A toy's gearbox, split at its motor's axis, needs its upper half. Heights are in mm above the split, x from the output shaft toward the motor. The motor is 20 wide, reaches 7.5 up and starts at x 57. Upright 2 mm pins at x 15, 27.5 and 40 end 7.9 up; their gears' tops are at −0.7, 2.3 and 5.25. The last is a crown gear, 20.2 across, which the motor's pinion pushes upward at x 49; a gate stub may stand at its middle. The 8 mm output shaft has a shoulder 1 up and leaves through a 12.5 mm hole in a deck between 11 and 13 up. A cat's tug loads it with about 37 N sideways there. A switch with two 2.6 mm posts, at (18.9, 0) and (18.9, −8.3), sits 12.2 up in a second opening of the deck, x 11.3 to 32 and y −11.1 to 2.9, under a hood that keeps it down. The lower half has screw posts at (8, 17.4) and (49, −17.4) and dowel holes of 2.2 at (52.5, ±9). Make 60,000 a year.

The cover must also be a bearing and a gear keeper, and moulding it in ABS gives all three in one piece. Its walls are 1.5 mm.

The shaft runs in a bore 11 mm long, from just over its shoulder to the end of a 12 mm spigot that fills the deck's hole. Carrying the bearing up to the deck shortens the overhang of whatever the shaft drives. The mean pressure is about 37 / (8 × 11) = 0.4 MPa, and more at the upper edge.

Bosses hang from the roof, trap the pins and stop the two lower gears from climbing. The middle boss is only 3.7 mm across, to clear the crown's rim. The crown is held differently: a 2.4 mm post stands right over its mesh with 0.12 mm of play, because there the pinion lifts it. The boss at its centre stays 0.62 mm clear for the gate stub.

Moulded dowels align the halves, two lugs take the screws, and two sockets on the roof seat the switch.

The model, in CadQuery:

```python
"""Upper case. The split lies at z = 16 (MOTOR_Z): take 16 off z for heights above it. The output shaft's axis is x = y = 0."""

import math
import cadquery as cq

DRAFT = 1.0
RIB_DRAFT = 0.5
BOSS_ROOT = 0.6  # radius where a boss meets its wall
TRAP_PLAY = 0.4  # end play of what lies trapped between two mouldings
SMALL = dict(clear=2.5, boss=4.8)
MODULE = 0.5
PINION_TEETH = 12
WHEEL_TEETH = 38
OUTPUT_TEETH = 48
WHEEL_T, PINION_T, END_PLAY = 2.6, 3.2, 0.2
PIN_D = 2
PIN_L = 16
PIN_Z = 7.9
PIN_BOSS_D = 4.4
PIN_SLIP = 2.12
STAGE = MODULE * (PINION_TEETH + WHEEL_TEETH) / 2
THIRD_X = MODULE * (PINION_TEETH + OUTPUT_TEETH) / 2
SECOND_X = THIRD_X + STAGE
CROWN_X = SECOND_X + STAGE
THIRD_Z = 9.5
SECOND_Z = THIRD_Z + PINION_T - END_PLAY
CROWN_R0 = 8.9
CROWN_ROOT = 3.75
CROWN_T = 1.5
CROWN_PLAY, BACKUP_D = 0.12, 2.4  # a post backs the crown up over the mesh: lifted against it, the contact ratio is 1.2
GATE_STUB = 0.5  # the boss over the crown's middle leaves room for what stands of its ring gate
SLIM_BOSS_D = 3.7  # beside the crown's rim, which it clears by 0.55
MOTOR_X, MOTOR_Z, MOTOR_L, MOTOR_W, MOTOR_H = 57, 16, 25, 20, 15  # size 130 can
NOSE_D = 6
MOTOR_TAG_Y = 7
CASE_T, CASE_W, CASE_NECK_W, CASE_WINDOW = 1.5, 29.6, 24, 5.4
CASE_H = MOTOR_H / 2 + CASE_T
CASE_END = MOTOR_X + MOTOR_L + 0.1 + CASE_T
EAR_Y, EAR_T = 17.4, 1.6
CLOSING_EARS = [(8, EAR_Y), (49, -EAR_Y)]
CASE_DOWELS = [(52.5, 9), (52.5, -9)]
SHAFT_D = 8
THRUST_Z = 17
RUNNING = 0.2
SPIGOT_D = 12
SPIGOT_Z = 28.3
HOME_X = 14.3
HOME_Z = 28.2
HOME_POST_PITCH = 8.3
HOME_POST_D = 2.6
HOME_POST_DEPTH = 4.6
HOME_PLUNGER_Y = 4.1


def taper(depth):
    """What a drafted post or hole loses in width over that depth."""
    return 2 * depth * math.tan(math.radians(RIB_DRAFT))


PINS = [(THIRD_X, 0), (SECOND_X, 0), (CROWN_X, 0)]


def turned(profile, at):
    """The closed XZ profile, revolved about z and set at each point."""
    solid = profile.revolve(360, (0, 0, 0), (0, 1, 0)).val()
    return cq.Workplane("XY").pushPoints(at).eachpoint(lambda place: solid.moved(place), True)


def post(d, z0, z1, at=((0, 0),), draft=RIB_DRAFT):
    """Round posts of diameter d at z0 that narrow toward z1."""
    end = d / 2 - abs(z1 - z0) * math.tan(math.radians(draft))
    profile = cq.Workplane("XZ").moveTo(0, z0).lineTo(d / 2, z0).lineTo(end, z1).lineTo(0, z1).close()
    return turned(profile, at)


def boss(d, z0, z1, at=((0, 0),), draft=RIB_DRAFT, root=BOSS_ROOT):
    """Posts that stand on a wall at z0, with a rounded root."""
    up = math.copysign(root, z1 - z0)
    side = [(d / 2 - abs(z - z0) * math.tan(math.radians(draft)), z) for z in (z0 + up, z1)]
    foot = d / 2 + root
    # the root's arc leaves the wall tangentially
    half_chord = math.hypot(foot - side[0][0], root) / 2
    rise = half_chord * math.tan(math.atan2(root, foot - side[0][0]) / 2)
    middle = (foot - half_chord, z0 + math.copysign(rise, up))
    profile = (
        cq.Workplane("XZ")
        .moveTo(*side[0])
        .lineTo(*side[1])
        .lineTo(0, z1)
        .lineTo(0, z0)
        .lineTo(foot, z0)
        .threePointArc(middle, side[0])
        .close()
    )
    return turned(profile, at)


def bore(d, z0, z1, at=((0, 0),), draft=0, lead=0):
    """Round holes that open at z0, with a lead-in there."""
    hole = post(d, z0, z1, at, draft)
    if lead:
        hole = hole.add(post(d + 2 * lead, z0, z0 + math.copysign(lead, z1 - z0), at, 45))
    return hole


def block(x0, x1, y0, y1, height, draft=0):
    """A rectangular block that stands on the split."""
    return (
        cq.Workplane("XY", origin=((x0 + x1) / 2, (y0 + y1) / 2, MOTOR_Z))
        .rect(abs(x1 - x0), abs(y1 - y0))
        .extrude(height, taper=draft)
    )


def case_half():
    """The gearbox's shell above the motor's axis, with the seat of a size 130 motor."""
    half, neck = CASE_W / 2, CASE_NECK_W / 2
    shell = (
        cq.Workplane("XY", origin=(0, 0, MOTOR_Z))
        .moveTo(0, -half)
        .lineTo(MOTOR_X, -half)
        .lineTo(MOTOR_X, -neck)
        .lineTo(CASE_END, -neck)
        .lineTo(CASE_END, neck)
        .lineTo(MOTOR_X, neck)
        .lineTo(MOTOR_X, half)
        .lineTo(0, half)
        .threePointArc((-half, 0), (0, -half))
        .close()
        .extrude(CASE_H, taper=DRAFT)
    )
    inside = half - CASE_T
    chamber = (
        cq.Workplane("XY", origin=(0, 0, MOTOR_Z))
        .moveTo(0, -inside)
        .lineTo(MOTOR_X - CASE_T, -inside)
        .lineTo(MOTOR_X - CASE_T, inside)
        .lineTo(0, inside)
        .threePointArc((-inside, 0), (0, -inside))
        .close()
        .extrude(MOTOR_H / 2, taper=DRAFT)
    )
    motor = block(MOTOR_X - 0.1, CASE_END - CASE_T + 0.1, -MOTOR_W / 2 - 0.25, MOTOR_W / 2 + 0.25, MOTOR_H / 2 + 0.1, RIB_DRAFT)
    window = block(CASE_END - 3, CASE_END + 1, -MOTOR_TAG_Y - 1.6, MOTOR_TAG_Y + 1.6, CASE_WINDOW, 3)
    nose = cq.Workplane("YZ", origin=(MOTOR_X, 0, MOTOR_Z)).circle(NOSE_D / 2 + 0.02).extrude(2, both=True)
    return (
        shell.cut(chamber)
        .cut(motor)
        .cut(window)
        .cut(nose)
        .union(post(4.4, MOTOR_Z, MOTOR_Z + MOTOR_H / 2, CASE_DOWELS, -RIB_DRAFT))
    )


def ear(x, y):
    """A lug on the gearbox's wall."""
    wall = math.copysign(CASE_W / 2 - 0.7, y)
    lug = block(x - SMALL["boss"] / 2, x + SMALL["boss"] / 2, y, wall, EAR_T)
    return lug.union(post(SMALL["boss"], MOTOR_Z, MOTOR_Z + EAR_T, [(x, y)], 0))


HOME_POSTS = [(HOME_X + HOME_POST_DEPTH, k * HOME_POST_PITCH / 2 - HOME_PLUNGER_Y) for k in (-1, 1)]

roof, top = MOTOR_Z + MOTOR_H / 2, MOTOR_Z + CASE_H
spur_h = PINION_T + WHEEL_T + 1.5 * END_PLAY
crown_top = MOTOR_Z + CROWN_ROOT + CROWN_T + CROWN_PLAY
bosses = ((PIN_BOSS_D, THIRD_Z + spur_h), (SLIM_BOSS_D, SECOND_Z + spur_h), (PIN_BOSS_D, crown_top + GATE_STUB))

case = case_half().union(post(PIN_BOSS_D, top, top + TRAP_PLAY, PINS, 45))
for at, (d, z) in zip(PINS, bosses):
    case = case.union(boss(d, roof, z, [at]))
    case = case.cut(bore(PIN_SLIP + taper(roof - z), z, PIN_Z + PIN_L + TRAP_PLAY, [at], RIB_DRAFT, lead=0.3))
case = (
    case.union(boss(BACKUP_D, roof, crown_top, [(CROWN_X + CROWN_R0, 0)]))
    .union(boss(SHAFT_D + 3.3, roof, THRUST_Z + END_PLAY))
    .union(boss(SPIGOT_D, top, SPIGOT_Z))
    .faces(">Z")
    .edges()
    .chamfer(0.4)
    .cut(bore(SHAFT_D + RUNNING, THRUST_Z + END_PLAY, SPIGOT_Z, draft=RIB_DRAFT, lead=0.4))
    .cut(bore(PIN_D, top, MOTOR_Z + 3, CASE_DOWELS, RIB_DRAFT))
    .union(post(PIN_D, MOTOR_Z, MOTOR_Z - 2.2, CASE_DOWELS, 0))
    .union(post(PIN_D, MOTOR_Z - 2.2, MOTOR_Z - 2.5, CASE_DOWELS, 45))
)
for x, y in CLOSING_EARS:
    case = case.union(ear(x, y))
case = case.cut(bore(SMALL["clear"], MOTOR_Z, MOTOR_Z + EAR_T, CLOSING_EARS))
# sockets for the posts of the home switch, which the deck's hood keeps down
case = case.union(post(2 * HOME_POST_D, top, HOME_Z, HOME_POSTS, DRAFT))
case = case.cut(bore(HOME_POST_D + RUNNING, HOME_Z, top + 0.5, HOME_POSTS, RIB_DRAFT, lead=0.2))

result = case
```
